The front shield of a servo motor joins it to the machine and carries the front bearing, shaft seal and brake. From the flange face, rearward positive, the machine takes a 95 j6 pilot 3 long and four 9 mm holes on a 115 circle. The 116 mm square housing starts at 50, with a 105 H7 recess 6.5 deep, M5 threads on an 88 square and a 3 mm dowel, 3 proud, at x/y 21/−54.5.

The 52 × 15 bearing lies at 17 to 32, and a 35 × 7 seal ahead of it on a 25 shaft. A cap clamps the bearing; its 74 mm flange starts at 34.5. Behind it sits the brake, 86 across from 37, with M5 threads at 45 degrees and a 4 mm dowel at 0 on a 62 circle; the dowel reaches forward to 23. The brake's socket, at 100 degrees, begins at 49.5 and reaches 47.5 from the axis. The bearing carries 707 N; torque peaks at 13 Nm. Dust and splashes stay out; 3,000 a year.

Flange, neck and plate differ so much in section that a solid block would mostly become chips. At 3,000 a year I cast it in A356 in a gravity die. The neck lies between two wider plates, so four slides form it, with 1 degree of draft on the faces they leave.

The neck's wall is about 3.5 mm at its thinnest. The bearing boss has 4.5 mm round the seat and ends at 34.2. That is 0.3 short of the cap's flange, so the cap always clamps the bearing. Lugs on the boss take the brake's screws and dowel.

The screw heads sit in an 80 mm recess behind the flange face, on spot faces for sealing washers. The hub closes to 26 round the shaft, so the seal goes in from the bearing's side. Bearing seat, joint face and spigot are turned in one chucking. The spigot carries an O-ring groove, and notches let a lever part the joints.

The model, in CadQuery:

```python
"""Front shield."""

from math import atan2, cos, degrees, hypot, radians, sin, sqrt, tan
import cadquery as cq

BODY, BODY_CORNER = 116, 9
HOUSING_AT = 50
SCREW_SQUARE, SCREW_SEAT_D = 88, 9.5  # M5 screws into the housing; seat of an M5 washer
DOWEL = (21, -54.5)  # off the middle: it clocks the shield, which fits the housing one way only
DOWEL_HOLE, DOWEL_DEPTH = 3.4, 3.5  # in the shield, for the housing's dowel
SPIGOT_D, SPIGOT_L, SPIGOT_BORE, SPIGOT_PLAY = 105, 6, 97, 0.02  # H7/h7: they centre the rotor in the stator
GROOVE_W = 2
GROOVE_DEPTH = 1.15
GROOVE_AT = 3
PRY_W, PRY_DEPTH, PRY_L = 10, 3, 2.4  # notches for a lever
FLANGE_PRY_AT, SHIELD_PRY_AT = 22, 25
STOCK, LEAD_IN = 1.2, 0.5  # machining stock on castings; chamfer on seats
CLEAR = {3: 3.4, 4: 4.5, 5: 5.5}
FLANGE, FLANGE_CORNER, FLANGE_T = 105, 8, 8
PILOT_D, PILOT_L, PILOT_RELIEF_D, RELIEF = 95, 3, 100, 0.4
MOUNT_CIRCLE, MOUNT_HOLE = 115, 9
RECESS_D, RECESS_AT, WEB_T = 80, 13, 4
HUB_D, HUB_AT, SHAFT_HOLE = 43, 5.5, 26
RIBS, RIB_T, RIB_AT = 6, 2.4, 6
NECK_FRONT, NECK_REAR, NECK_FILLET = 47.5, 51, 2.5  # the neck's slanted faces, from the axis
PLATE_AT = 43
ROOM_D, BOSS_D, LUG_D = 88, 61, 12  # brake room at its floor, bearing boss, screw lugs
ROOM_WIDE = (96, 46)  # diameter and station from which the room takes the brake's socket
BRAKE_CIRCLE, DIAGONALS = 62, (45, 135, 225, 315)
SPOT_FACE_AT = RECESS_AT + 1  # under the sealing washers of the brake's screws
DRAFT = 1  # on the flange's back and the plate's face
CORE_DRAFT, CAST_R, RIB_R = 3, 1.5, 1
FRONT_BEARING, FRONT_BEARING_AT = (25, 52, 15, 33.6, 34.1), 17  # 6205, locating
SEAL_D = 35
SEAL_AT = 8
BEARING_END = FRONT_BEARING_AT + FRONT_BEARING[2]
CAP_SPIGOT = 2.5
CAP_NIP = 0.3  # the cap stands off the boss, so that the brake's screws always clamp the outer ring
BOSS_AT = BEARING_END + CAP_SPIGOT - CAP_NIP
GUIDE_ANGLE = 0
GUIDE_HOLE = 4.2
GUIDE_DEPTH = 12.5


def polar(r, angle):
    return r * cos(radians(angle)), r * sin(radians(angle))


def lean(length, angle=DRAFT):
    return length * tan(radians(angle))


def octagon(across, corner, z=0):
    """A square with cut corners, at height z."""
    a, b = across / 2, across / 2 - corner
    points = [(a, -b), (a, b), (b, a), (-b, a), (-a, b), (-a, -b), (-b, -a), (b, -a)]
    return cq.Wire.makePolygon([cq.Vector(x, y, z) for x, y in points], close=True)


def section(*points):
    """Half a lengthwise section through (r, z); a third number rounds that corner."""
    outline = [p[:2] for p in points]
    half = cq.Sketch().polygon(outline + outline[:1])
    for r, z, radius in (p for p in points if len(p) == 3):
        half = half.reset().vertices(cq.selectors.NearestToPointSelector((r, z, 0))).fillet(radius)
    return cq.Workplane("XZ").placeSketch(half.reset())


def turned(*points):
    """The section through these points, revolved about the axis."""
    return section(*points).revolve(360, (0, 0, 0), (0, 1, 0))


def blind_hole(d, depth, edge=0):
    """A drilled hole down from z = 0, with its point; edge countersinks its mouth."""
    mouth = [(d / 2 + edge, 0), (d / 2, -edge)] if edge else [(d / 2, 0)]
    return turned((0, 0), *mouth, (d / 2, -depth), (0, -depth - lean(d / 2, 20)))


def pry_notches(across, at, angles, z0, z1):
    notch = (
        cq.Workplane("XY", origin=(-across / 2, at, z0))
        .rect(2 * PRY_DEPTH, PRY_W)
        .extrude(z1 - z0)
        .edges("|Z")
        .fillet(0.8)
    )
    notches = cq.Workplane("XY")
    for angle in angles:
        notches = notches.add(notch.rotate((0, 0, 0), (0, 0, 1), angle))
    return notches


def flange_notches():
    return pry_notches(FLANGE, FLANGE_PRY_AT, (0, 90, 180, 270), -STOCK, PRY_L)


def shield_notches(z0, z1):
    return pry_notches(BODY, SHIELD_PRY_AT, (0, 180), z0, z1)


def spigot_outline(face):
    """A shield's spigot with its O-ring groove and lead-in, from the joint face to its end."""
    r = (SPIGOT_D - SPIGOT_PLAY) / 2
    floor, near, far = SPIGOT_D / 2 - GROOVE_DEPTH, GROOVE_AT - GROOVE_W / 2, GROOVE_AT + GROOVE_W / 2
    steps = [(r, 0), (r, near), (floor, near), (floor, far), (r, far), (r, SPIGOT_L - LEAD_IN), (r - LEAD_IN, SPIGOT_L)]
    return [(x, face + z) for x, z in steps]


def front_recess():
    """The room inside the pilot, round the hub and its six ribs."""
    top, hub_top = -PILOT_L - STOCK, HUB_AT - STOCK
    recess = turned((0, top), (RECESS_D / 2, top), (RECESS_D / 2 - lean(RECESS_AT - top, CORE_DRAFT), RECESS_AT, CAST_R),
                    (HUB_D / 2 + lean(RECESS_AT - hub_top, CORE_DRAFT), RECESS_AT, CAST_R), (HUB_D / 2, hub_top), (0, hub_top))
    root = RIB_T / 2 + lean(RECESS_AT - RIB_AT, CORE_DRAFT)
    rib = (
        cq.Workplane("XZ")
        .workplane(offset=HUB_D / 2 - 2)
        .polyline([(-RIB_T / 2, RIB_AT), (RIB_T / 2, RIB_AT), (root, RECESS_AT + 0.1), (-root, RECESS_AT + 0.1)])
        .close()
        .extrude(RECESS_D / 2)
    )
    for k in range(RIBS):
        recess = recess.cut(rib.rotate((0, 0, 0), (0, 0, 1), k * 360 / RIBS))

    def rib_foot(edge):
        """Where a rib meets the walls and the floor; its own two long edges stay sharp."""
        c = edge.Center()
        beside = abs(degrees(atan2(c.y, c.x)) % 60 - 30)  # the ribs stand at 30, 90, 150...
        crest = edge.geomType() == "LINE" and c.z < RIB_AT + 0.1
        return c.z > RIB_AT - 0.1 and beside < 8 and not crest

    return recess.edges().filter(rib_foot).fillet(RIB_R)


def brake_room():
    """The room inside the neck, round the bearing boss with its lugs for four screws and a dowel."""
    floor, end = RECESS_AT + WEB_T, HOUSING_AT + SPIGOT_L + STOCK
    boss_top, seat = BOSS_AT + STOCK, FRONT_BEARING[1] / 2 - STOCK
    room = turned((0, floor + STOCK), (seat - lean(boss_top - floor, 2), floor + STOCK), (seat, boss_top), (BOSS_D / 2, boss_top),
                  (BOSS_D / 2 + lean(boss_top - floor, CORE_DRAFT), floor, CAST_R), (ROOM_D / 2, floor, 3), (ROOM_WIDE[0] / 2, ROOM_WIDE[1]),
                  (SPIGOT_BORE / 2, end), (0, end))
    lugs = [polar(BRAKE_CIRCLE / 2, a) for a in (*DIAGONALS, GUIDE_ANGLE)]
    height = boss_top - floor + 1
    core = cq.Workplane("XY", origin=(0, 0, floor - 1)).circle(seat + 0.5).extrude(height)
    for x, y in lugs:
        lug = cq.Solid.makeCone(LUG_D / 2 + lean(boss_top - floor, 2), LUG_D / 2, height, cq.Vector(x, y, floor - 1))
        room = room.cut(cq.Workplane(obj=lug).cut(core))

    def lug_foot(edge):
        """Where a lug meets the boss and the floor."""
        c = edge.Center()
        near = any(hypot(c.x - x, c.y - y) < LUG_D / 2 + 1 for x, y in lugs)
        return near and edge.geomType() != "LINE" and floor - 1 < c.z < boss_top - 1

    room = room.edges().filter(lug_foot).fillet(CAST_R)
    return room.union(turned((0, SEAL_AT + STOCK), (SEAL_D / 2 - STOCK - lean(floor - SEAL_AT, CORE_DRAFT), SEAL_AT + STOCK),
                             (SEAL_D / 2 - STOCK, floor + STOCK), (0, floor + STOCK)))


def front_outside():
    """Flange, eight-sided neck and plate, with stock on both end faces."""
    start, end, far = FLANGE_T + 0.5, PLATE_AT - 0.5, BODY
    seat, tip = SCREW_SQUARE / sqrt(2), (FLANGE - FLANGE_CORNER) / sqrt(2)
    outside = cq.Workplane(obj=cq.Solid.makeLoft(
        [octagon(FLANGE, FLANGE_CORNER, -STOCK), octagon(FLANGE, FLANGE_CORNER, start),
         octagon(BODY, BODY_CORNER, end), octagon(BODY, BODY_CORNER, HOUSING_AT + STOCK)], True))
    waist = section((far, FLANGE_T - lean(far - tip)), (NECK_FRONT, FLANGE_T + lean(tip - NECK_FRONT), NECK_FILLET),
                    (NECK_REAR, PLATE_AT - lean(seat - NECK_REAR), NECK_FILLET), (far, PLATE_AT + lean(far - seat)))
    waist = waist.extrude(BODY / 2, both=True)
    for angle in DIAGONALS:
        outside = outside.cut(waist.rotate((0, 0, 0), (0, 0, 1), angle))
    return outside


def front_casting():
    pilot, spigot, end = PILOT_D / 2 + STOCK, SPIGOT_D / 2 + STOCK, HOUSING_AT + SPIGOT_L + STOCK
    return (
        front_outside()
        .union(turned((0, -PILOT_L - STOCK), (pilot, -PILOT_L - STOCK), (pilot + lean(PILOT_L, CORE_DRAFT), -STOCK), (0, -STOCK)))
        .union(turned((0, end), (spigot, end), (spigot + lean(SPIGOT_L, CORE_DRAFT), HOUSING_AT + STOCK), (0, HOUSING_AT + STOCK)))
        .cut(front_recess())
        .cut(brake_room())
        .cut(flange_notches())
        .cut(shield_notches(HOUSING_AT - PRY_L, HOUSING_AT + STOCK))
    )


def front_bore():
    """Bearing seat, shoulder and seal seat, from the boss toward the hub."""
    seat, boss = FRONT_BEARING[1] / 2, BOSS_AT
    return [(seat + LEAD_IN, boss), (seat, boss - LEAD_IN), (seat, FRONT_BEARING_AT), (SEAL_D / 2 + 1, FRONT_BEARING_AT),
            (SEAL_D / 2, FRONT_BEARING_AT - 1.5), (SEAL_D / 2, SEAL_AT), (SHAFT_HOLE / 2, SEAL_AT), (SHAFT_HOLE / 2, HUB_AT)]


def hole_circle(circle, d, z0, z1):
    """Four holes on the diagonals, from z0 to z1."""
    return cq.Workplane("XY", origin=(0, 0, z0)).polarArray(circle / 2, 45, 360, 4).circle(d / 2).extrude(z1 - z0)


boss, end, pilot = BOSS_AT, HOUSING_AT + SPIGOT_L, PILOT_D / 2
shield = front_casting()
# Flange face, pilot and its relief
shield = shield.cut(turned((0, -PILOT_L), (pilot - LEAD_IN, -PILOT_L), (pilot, LEAD_IN - PILOT_L), (pilot, RELIEF), (PILOT_RELIEF_D / 2, RELIEF),
                           (PILOT_RELIEF_D / 2, 0), (BODY, 0), (BODY, -10), (0, -10)))
# Joint face and spigot
shield = shield.cut(turned((BODY, HOUSING_AT), *spigot_outline(HOUSING_AT), (0, end), (0, end + 5), (BODY, end + 5)))
# Boss, seats and hub face
lugs, hub = (BRAKE_CIRCLE + LUG_D) / 2 + 1, HUB_D / 2 + 1
shield = shield.cut(turned((0, boss + 2), (lugs, boss + 2), (lugs, boss), *front_bore(), (hub, HUB_AT), (hub, 0), (0, 0)))
shield = (
    shield
    .cut(hole_circle(MOUNT_CIRCLE, MOUNT_HOLE, -1, FLANGE_T + 2))
    .cut(hole_circle(BRAKE_CIRCLE, CLEAR[5], RIB_AT, boss))
    .cut(hole_circle(BRAKE_CIRCLE, SCREW_SEAT_D, RIB_AT, SPOT_FACE_AT))
    .cut(
        cq.Workplane("XY", origin=(0, 0, HOUSING_AT))
        .rarray(SCREW_SQUARE, SCREW_SQUARE, 2, 2)
        .circle(CLEAR[5] / 2)
        .extrude(PLATE_AT - HOUSING_AT - 2)
    )
    .cut(blind_hole(DOWEL_HOLE, DOWEL_DEPTH).translate((*DOWEL, HOUSING_AT)))
    .cut(blind_hole(GUIDE_HOLE, GUIDE_DEPTH, LEAD_IN).translate((*polar(BRAKE_CIRCLE / 2, GUIDE_ANGLE), boss)))
)

result = shield
```
